- Closes the front of a 31 mm DC motor, carries the rotor's front bearing and joins the motor to its gearbox.
- Datum: the front face, on the gearbox. Depths run rearward.
- Ball bearing 4 x 13 x 5 mm: stands 1.7 mm out in front, where the gearbox centres it and nips its outer ring. Worm thrust: 250 N either way in a jam.
- Steel motor tube: 31 mm outside, starts at 4.3 mm, bored 28.5 mm for its first 2.3 mm. The rotor's air gap is 0.4 mm.
- Two M2.5 tie screws, 12 mm either side of the axis, heads 4.5 x 1.8 mm, sunk below the front face.
- Two M3 screws from the gearbox, 9.5 mm either side, 51° anticlockwise from the tie screws seen from behind. They reach 5.1 mm deep.
- The spinning winding, 18.4 mm across, starts at 6.2 mm.
- Dry rooms, household dust. 200,000 a year.

One part has to line up bearing, tube and gearbox, and it has ribs and pockets on its inner side. Zinc die casting gives that shape at this volume. The bearing seat is machined afterwards, because the 0.4 mm air gap depends on it.

The seat is 12.985 mm, a press fit, and 3.3 mm deep, so the bearing stands out by 1.7 mm. Behind it a 1 mm shoulder with a 10.5 mm hole takes the rearward thrust: 250/(π x 13 x 1) = 6.1 MPa in shear. Forward thrust goes into the gearbox.

A 28.46 mm spigot, 1.8 mm long, centres the tube with 0.04 mm of play.

The M3 screws need thread where a thin wall would give little. A 6 mm wide rib on each side of the bearing makes it 5.5 mm deep and still stays 0.7 mm from the winding. Elsewhere pockets leave a 1.8 mm front wall, to keep the casting even.

Counterbores 5 mm wide and 2.2 mm deep sink the tie screws' heads by 0.4 mm.

The model, in FreeCAD:

```python
"""Front cap."""

import FreeCAD as App
import Part
from FreeCAD import Vector
from math import asin, cos, degrees, radians, sin, tan

CLEAR = {2: 2.2, 2.5: 2.7, 3: 3.4}  # ISO 273 clearance holes: fine, fine, medium
DRAFT = 1
BOSS_DRAFT = 3
LEAD_IN = 0.3
EDGE_R = 0.5
MOTOR_BEARING = (4, 13, 5)
MOTOR_SEAT_D = 12.985
MOTOR_D = 31
FRONT_RIM = 4.3
MOTOR_ANGLE = 219
SPIGOT_D = 28.5
SPIGOT_L = 1.8
SPIGOT_BORE = 25.6
SPIGOT_PLAY = 0.04
CAP_WALL, RIB_H, WORM_HOLE, LIP = 1.8, 1.2, 10.5, 1
FIX_M = 3
FIX_R = 9.5
TIE_M = 2.5
TIE_R = 12
TIE_SEAT_D = 5
TIE_SEAT_S = 2.2
CORNER_R = 0.8


def polar(r, angle, centre=(0, 0)):
    return centre[0] + r * cos(radians(angle)), centre[1] + r * sin(radians(angle))


TIES = [(0, TIE_R), (0, -TIE_R)]
FIXES = [polar(FIX_R, a - MOTOR_ANGLE) for a in (0, 180)]
FRONT_T = FRONT_RIM + SPIGOT_L


def edges_at(shape, z):
    return [e for e in shape.Edges if abs(e.CenterOfMass.z - z) < 0.01]


def outline(arcs, z):
    """Closed wire of arcs (centre, radius, start, end), joined by lines where they do not meet."""
    points = [
        [Vector(*polar(r, a, centre), z) for a in (start, (start + end) / 2, end)]
        for centre, r, start, end in arcs
    ]
    edges = []
    for i, arc in enumerate(points):
        edges.append(Part.Arc(*arc).toShape())
        following = points[(i + 1) % len(points)][0]
        if arc[2].distanceToPoint(following) > 1e-6:
            edges.append(Part.LineSegment(arc[2], following).toShape())
    return Part.Wire(edges)


def hollow_outline(z):
    """Spigot bore less the rib, with the bearing circle open."""
    inset = (FRONT_T - z) * tan(radians(BOSS_DRAFT))
    bore, bearing = SPIGOT_BORE / 2, MOTOR_BEARING[1] / 2
    r_out, r_in = bore - CORNER_R, bearing + CORNER_R  # centres of the corner arcs
    g = degrees(asin((FIX_M + CORNER_R) / r_out))
    b = degrees(asin((FIX_M - CORNER_R) / r_in))
    arcs = []
    for a in (-MOTOR_ANGLE, 180 - MOTOR_ANGLE):
        arcs += [
            ((0, 0), bearing - inset, a - b, a + b),
            (polar(r_in, a + b), CORNER_R + inset, a + 180 + b, a + 90),
            (polar(r_out, a + g), CORNER_R - inset, a - 90, a + g),
            ((0, 0), bore - inset, a + g, a + 180 - g),
            (polar(r_out, a + 180 - g), CORNER_R - inset, a + 180 - g, a + 270),
            (polar(r_in, a + 180 - b), CORNER_R + inset, a + 90, a - b),
        ]
    return outline(arcs, z)


def pocket_outlines(z):
    """The wide and the narrow pocket between the motor rib and the tie rib."""
    r = CORNER_R - (FRONT_RIM - z) * tan(radians(BOSS_DRAFT))
    r_out = SPIGOT_BORE / 2 - 0.3 - CORNER_R
    r_in = MOTOR_BEARING[1] / 2 + CAP_WALL + CORNER_R
    rib = FIX_M + 0.3 + CORNER_R
    tie = TIE_SEAT_D / 2 + LIP + CORNER_R

    low = 180 - MOTOR_ANGLE
    a1 = low + degrees(asin(rib / r_out))
    a2 = 90 - degrees(asin(tie / r_out))
    b1 = low + degrees(asin(rib / r_in))
    b2 = 90 - degrees(asin(tie / r_in))
    wide = [
        (polar(r_out, a1), r, low - 90, a1),
        ((0, 0), r_out + r, a1, a2),
        (polar(r_out, a2), r, a2, 180),
        (polar(r_in, b2), r, 180, b2 + 180),
        ((0, 0), r_in - r, b2, b1),
        (polar(r_in, b1), r, b1 + 180, low + 270),
    ]

    high = 360 - MOTOR_ANGLE
    a1 = 90 + degrees(asin(tie / r_out))
    a2 = high - degrees(asin(rib / r_out))
    normal = radians(high - 90)
    apex = (-tie, (rib + tie * cos(normal)) / sin(normal))
    narrow = [
        (polar(r_out, a1), r, 0, a1),
        ((0, 0), r_out + r, a1, a2),
        (polar(r_out, a2), r, a2, high + 90),
        (apex, r, high + 90, 360),
    ]
    return outline(wide, z), outline(narrow, z)


def front_cap_casting():
    """z = 0 lies on the gearbox."""
    cap = Part.makeCone(
        MOTOR_D / 2 - FRONT_RIM * tan(radians(DRAFT)), MOTOR_D / 2, FRONT_RIM
    )
    spigot = Part.makeCylinder(
        (SPIGOT_D - SPIGOT_PLAY) / 2, SPIGOT_L, Vector(0, 0, FRONT_RIM)
    )
    cap = cap.fuse(spigot).removeSplitter()

    # room for the end turns
    rib_top = FRONT_RIM + RIB_H
    depth = SPIGOT_L - RIB_H
    cap = cap.cut(
        Part.makeCone(
            SPIGOT_BORE / 2 - depth * tan(radians(BOSS_DRAFT)),
            SPIGOT_BORE / 2,
            depth,
            Vector(0, 0, rib_top),
        )
    )

    # a rib carries the motor screws
    hollow = Part.makeLoft(
        [hollow_outline(FRONT_RIM), hollow_outline(rib_top)], True, True
    )
    cap = cap.cut(hollow)

    # pockets
    for bottom, top in zip(pocket_outlines(CAP_WALL), pocket_outlines(FRONT_RIM)):
        pocket = Part.makeLoft([bottom, top], True, True)
        pocket = pocket.makeFillet(EDGE_R, edges_at(pocket, CAP_WALL))
        cap = cap.cut(pocket)
        cap = cap.cut(pocket.rotated(Vector(0, 0, 0), Vector(0, 0, 1), 180))

    for x, y in TIES:
        cap = cap.cut(Part.makeCylinder(TIE_SEAT_D / 2, TIE_SEAT_S, Vector(x, y, 0)))
        cap = cap.cut(
            Part.makeCylinder(CLEAR[TIE_M] / 2, FRONT_T + 2, Vector(x, y, -1))
        )
    return cap.cut(Part.makeCylinder(WORM_HOLE / 2, FRONT_T + 2, Vector(0, 0, -1)))


cap = front_cap_casting()
cap = cap.cut(Part.makeCylinder(MOTOR_SEAT_D / 2, FRONT_RIM - LIP))
cap = cap.cut(Part.makeCone(MOTOR_SEAT_D / 2 + LEAD_IN / 2, MOTOR_SEAT_D / 2, LEAD_IN))
for x, y in FIXES:
    cap = cap.cut(Part.makeCylinder(FIX_M / 2, FRONT_T + 2, Vector(x, y, -1)))

result = cap.removeSplitter()
Part.show(result)
```
